Where a robot's forearm tube is screwed to its neighbours, a gap stays open for a spanner. This piece closes the gap against dust and splashes (IP54) and comes off for service without tools. The gap is 6.5 mm wide, between a port's edge and a collar, both Ø87. At its bottom is a Ø60 neck. Ten screw heads stand 2 mm out from the port's edge, inside Ø76.5. The port's edge is a flat ring from Ø81 to Ø87. Nothing may stand proud of the Ø87 skin. The two parts don't move against each other. 1200 a year are wanted.

To come off without tools, the band must stretch over the Ø87 collar, 47% more than its own Ø59 bore. Soft NBR does that and withstands oil. It is compression-moulded as a closed ring, so there is no joint to leak.

The solid rim seals. It is 7.6 mm wide as moulded and is squeezed to 6.5 mm between port and collar, about 14%. Its outside is moulded at Ø85, and the stretch over the neck brings it to about Ø85.7. But rubber keeps its volume: the squeeze widens the rim from 3.75 to about 4.4 mm (3.75 × 7.6 / 6.5), and half of that goes outward. The band therefore ends at about Ø86.3, and stays within Ø87 even if the whole bulge goes outward. Moulded at Ø86, it would end at about Ø87.4 and stand some 0.2 mm proud of the skin all round.

A rim alone could be pushed into the gap. A 3.5 mm web on the collar side therefore reaches down to the neck, where the Ø59 bore sits with a slight stretch. On the port side the web leaves 3 mm, so it clears the 2 mm screw heads by 1 mm. The rim begins at Ø77.5, outside the heads.

The part in build123d (millimetres):

```python
"""Small tube band."""

from dataclasses import dataclass
from build123d import *

TIGHT = 0.01
CIRCLIP = {20: (19, 1.2), 25: (23.9, 1.2), 30: (28.6, 1.5)}  # DIN 471: diameter of the groove, thickness
HEX_HEAD = {3: (5.5, 2), 4: (7, 2.8), 6: (10, 4)}  # ISO 4017: across flats, height
WASHER = {3: (7, 0.5), 4: (9, 0.8), 6: (12, 1.6)}  # ISO 10644, captive on a hexagon screw: diameter, thickness
BAND_STRETCH, BAND_SQUEEZE = 1, 0.15  # on its diameter, and as a share of its width
BAND_BULGE = 1  # on its outside diameter: room for the rim, which widens as it is squeezed
RING_PLAY, LIP_LAP = 0.4, 1  # the sliding ring's lip reaches under the band and onto the gear
BEARING_W = 7
SHAFT_BEARING_W = 5
DIAPHRAGM_T, SPIGOT_W, SPIGOT_GAP = 0.6, 1.5, 0.5  # of the flexspline; the front flange's spigot is a narrow ring at its fixed edge
CAM_WEB = 3.5
REAR_SPIGOT = 3.5
REAR_BOSS = 1.5
FRICTION_T, FLAT_DEPTH = 1, 0.8  # friction washers, and the two flats of the rotor shaft that drive them
SHIM_T = 0.5
STAR_T = 2
STAR_DROP = 12
SLEEVE_D = 9
CARRIER_T = 6
BOARD_T = 1.6
BOARD_POST = 18
DISC_T = 1
DISC_GAP = 1.5
RING_HUB_L = 5
RING_L = 4
SENSOR_W = 7
READER_REACH = 8.5
READER_GAP = 0.5


@dataclass(unsafe_hash=True)
class Size:
    """One size of joint module. Its axis is z, with the output toward -z; the side port points along +x from the origin."""

    name: str
    # skin
    barrel_d: float
    neck_d: float  # side port, nose and rings
    nose: float  # to the housing's output end
    out: float  # to the edge of the next link
    port: float  # to the edge of the side port
    top: float  # to the top of the cap
    rim: float  # to the middle of the slanted rim
    bead: tuple  # along the rim: how far it stands out, width
    blend: float  # between barrel and port
    arch: float  # to the crown of the arched step
    cap_round: float
    grooves: tuple  # in the cap: pitch, width, number to each side
    ring_w: float
    lip_t: float  # of that ring
    # coupling
    skirt: float
    coupling_circle: float
    coupling_screw: tuple
    eye_d: float
    pocket_rings: tuple  # inner and outer radius of each ring of pockets in the port
    # gear unit
    gear: int
    ratio: int
    torque: tuple  # N m that the gear bears as a mean, and as a repeated peak
    gear_d: float
    pilot: tuple  # round the circular spline: depth of the output flange's recess, height of its lip
    spline: tuple  # circular spline: diameter, width
    cross: tuple  # crossed roller bearing: bore, width
    flex: tuple  # flexspline: diameter, thickness of its rim
    gear_circle: float
    gear_screw: tuple
    gear_head: str  # low enough to leave the spanner its room
    output_circle: float
    output_screw: tuple
    o_ring: float
    # motor
    stator_d: float
    magnet: tuple  # bore, outside
    stack: float
    end_turns: float
    shaft_d: float
    shaft_bore: float
    bearing: str
    front_t: float
    rear_t: float
    tube: tuple  # output shaft: diameter, wall
    shaft_bearing: tuple  # name, outside diameter
    inner_seal_d: float
    # brake, encoders and board
    cavity_d: float
    star: tuple  # brake plate: height over the rear flange, diameter across its valleys
    disc_spring: tuple  # of the slip clutch: outside, bore, thickness, free height, number nested, deflection
    disc_d: float
    code_ring_d: float
    code_marks: tuple  # lines of the disc, poles of the ring: all sizes have the pitch that their read heads are made for
    skirt_d: float
    carrier_screw: int  # length
    post_circle: float
    post_angles: tuple
    post_m: float
    cap_post: float
    block_y: float  # of the heat block under the MOSFETs; the small drive needs none
    wire_d: float  # of the power wires at the port
    shaft_wire_d: float  # and in the output shaft
    grip_d: float  # neck of the board grommet
    terminal: tuple  # pitch, height of the wire over the board, distance from the board's notch, and of the other terminal from the axis
    motor_socket: tuple  # middle of its pins
    phase_pitch: float  # in that socket
    phase_way: tuple  # the phase wires rise at this x, to this height over the board
    hall_way: tuple  # angle at which the Hall cable rises, and the way that its socket faces

    def __post_init__(self):
        # levels along the axis, from the output to the cap
        self.z_face = -self.out - self.skirt
        self.z_spline = -self.out - self.pilot[0]
        self.z_inner = self.z_spline + self.spline[1]
        self.z_flex = self.z_inner + self.cross[1] + 1
        self.z_gear = self.z_flex + self.flex[1]
        self.z_shoulder = self.z_gear + self.front_t
        self.z_shaft = self.z_spline + 4 + CAM_WEB
        self.z_front_bearing = self.z_gear + 0.5
        self.z_stack = self.z_front_bearing + BEARING_W + 1.5 + self.end_turns
        self.z_step = self.z_stack + self.stack
        self.z_rear_bearing = self.z_step + self.end_turns + 1.5
        self.z_rear_seat = self.z_rear_bearing + REAR_SPIGOT
        self.z_rear = self.z_rear_seat + self.rear_t
        self.z_star = self.z_rear + REAR_BOSS + self.star[0]
        _, bore, t, free, nested, deflection = self.disc_spring
        self.z_brake = self.z_star - FRICTION_T - (free + (nested - 1) * t - deflection)
        self.z_flats = self.z_star - FRICTION_T - 0.5
        self.z_clip = self.z_star + STAR_T + FRICTION_T + SHIM_T
        self.z_carrier = self.z_star + STAR_DROP
        self.z_shaft_end = self.z_carrier - DISC_GAP - DISC_T
        self.z_deck = self.z_carrier + CARRIER_T
        self.z_shaft_bearing = self.z_deck - SHAFT_BEARING_W
        self.z_tube_end = self.z_deck + RING_HUB_L + RING_L + 1
        self.z_board = self.z_deck + BOARD_POST
        self.z_cap_boss = self.z_board + BOARD_T + self.cap_post
        # diameters and radii that follow from the others
        self.spanner_gap = self.z_inner + self.out  # holds the heads of the gear's screws over those of the coupling
        self.flex_rim_d, self.gear_spigot = self.spline[0] + 1, self.flex[1] - DIAPHRAGM_T - SPIGOT_GAP  # the front flange's spigot in the flexspline's rim
        self.bearing_d = self.shaft_d + 12
        self.relief = min(self.bearing_d + 7, self.flex[0] - 3), self.flex_rim_d - 2 * SPIGOT_W  # in the front flange, behind the diaphragm
        self.seal_d = self.shaft_d + 7
        self.brake_d = int(bore)
        self.flats = self.brake_d - 2 * FLAT_DEPTH
        self.clip_groove, self.clip_t = CIRCLIP[self.brake_d]
        self.cam_circle = (self.shaft_d + self.shaft_bore) / 2
        self.tube_d, self.tube_bore = self.tube[0] - TIGHT, self.tube[0] - 2 * self.tube[1]
        self.hub_d, self.hub_circle, self.hub_sleeve = self.tube[0] + 18, self.tube[0] + 10, self.tube[0] + 3
        self.step_d = self.stator_d - 4
        self.deck_d = self.cavity_d - 3  # rear flange, carrier and board
        self.chamber_d = self.disc_d + 2
        self.pin_r = self.chamber_d / 2 + 1.5 + SLEEVE_D / 2
        self.star_d = 2 * self.pin_r + 2
        self.guard_d = self.star_d + 2
        self.carrier_circle = self.skirt_d + 6
        self.head_r = (self.chamber_d - SENSOR_W) / 2 - 0.2
        self.reader_r = self.code_ring_d / 2 + READER_GAP + READER_REACH
        self.lead_r = self.stator_d / 2 - 4  # the motor's leads rise here, on the -y side
        self.wire_r = self.cavity_d / 2 - 2 - self.wire_d / 2  # the harness rises here, on the +x side
        self.notch_r = self.wire_r - self.wire_d - 1.5
        self.band_w = self.out - self.nose - self.ring_w
        self.band_free = round(self.band_w / (1 - BAND_SQUEEZE), 1)
        self.lip_d, self.lip_l = self.gear_d + RING_PLAY + 2 * self.lip_t, self.spanner_gap + LIP_LAP - self.ring_w
        self.sink = WASHER[self.coupling_screw[0]][1]  # of a flange's keyhole face: the washers end flush with the port's edge
        self.z_locating = -(self.skirt + self.sink) / 2  # from that edge
        self.coupling_grip = self.coupling_screw[1] - self.skirt
        self.phase_d = self.wire_d - 0.4
        self.rear_screw = (self.post_m, {3: 12, 4: 16}[self.post_m])


SMALL = Size(
    "Small", barrel_d=88.5, neck_d=87, nose=50, out=62.5, port=55, top=64, rim=40, bead=(1.8, 6), blend=6, arch=25,
    cap_round=5, grooves=(), ring_w=6, lip_t=1,
    skirt=7, coupling_circle=70, coupling_screw=(3, 14), eye_d=7.5, pocket_rings=((20, 30.5),),
    gear=17, ratio=101, torque=(51, 70), gear_d=80, pilot=(0, 1.5), spline=(60, 6.5), cross=(47, 17), flex=(43, 2),
    gear_circle=74, gear_screw=(3, 30), gear_head="ISO7380", output_circle=54, output_screw=(3, 16), o_ring=63,
    stator_d=60, magnet=(30, 38), stack=14, end_turns=5, shaft_d=25, shaft_bore=14, bearing="6805", front_t=4, rear_t=5,
    tube=(12, 1.5), shaft_bearing=("6801", 21), inner_seal_d=16,
    cavity_d=80, star=(3, 29), disc_spring=(34.6, 20.4, 0.4, 1.1, 2, 0.45), disc_d=36, code_ring_d=24, code_marks=(1200, 48),
    skirt_d=62, carrier_screw=25, post_circle=69, post_angles=(60, 180, 300), post_m=3, cap_post=8,
    block_y=None, wire_d=2, shaft_wire_d=2, grip_d=9, terminal=(5, 3.5, 11, 24),
    motor_socket=(4.5, -31.3), phase_pitch=3.96, phase_way=(-16, 4), hall_way=(333, 0))


def half_section(*corners):
    """The sketch of a turned shape. A corner is (diameter, z), or (diameter, z, chamfer)."""
    spots = [Vector(c[0] / 2, c[1]) for c in corners]
    points = []
    for k, (corner, p) in enumerate(zip(corners, spots)):
        sides = (spots[k - 1], spots[(k + 1) % len(spots)])
        points += [p + (q - p).normalized() * corner[2] for q in sides] if len(corner) > 2 else [p]
    with BuildSketch(Plane.XZ) as sketch:
        with BuildLine():
            Polyline(*points, close=True)
        make_face()
    return sketch.sketch


j = SMALL

bore, rim, outside = (d - BAND_STRETCH for d in (j.spline[0], j.gear_d - 1.5, j.neck_d - BAND_BULGE))
web = j.band_free - (j.band_w - HEX_HEAD[j.coupling_screw[0]][1] - 1)
with BuildPart() as part:
    revolve(half_section((rim, 0), (outside, 0), (outside, j.band_free), (bore, j.band_free), (bore, web), (rim, web, 0.5)), Axis.Z)

result = part.part
```
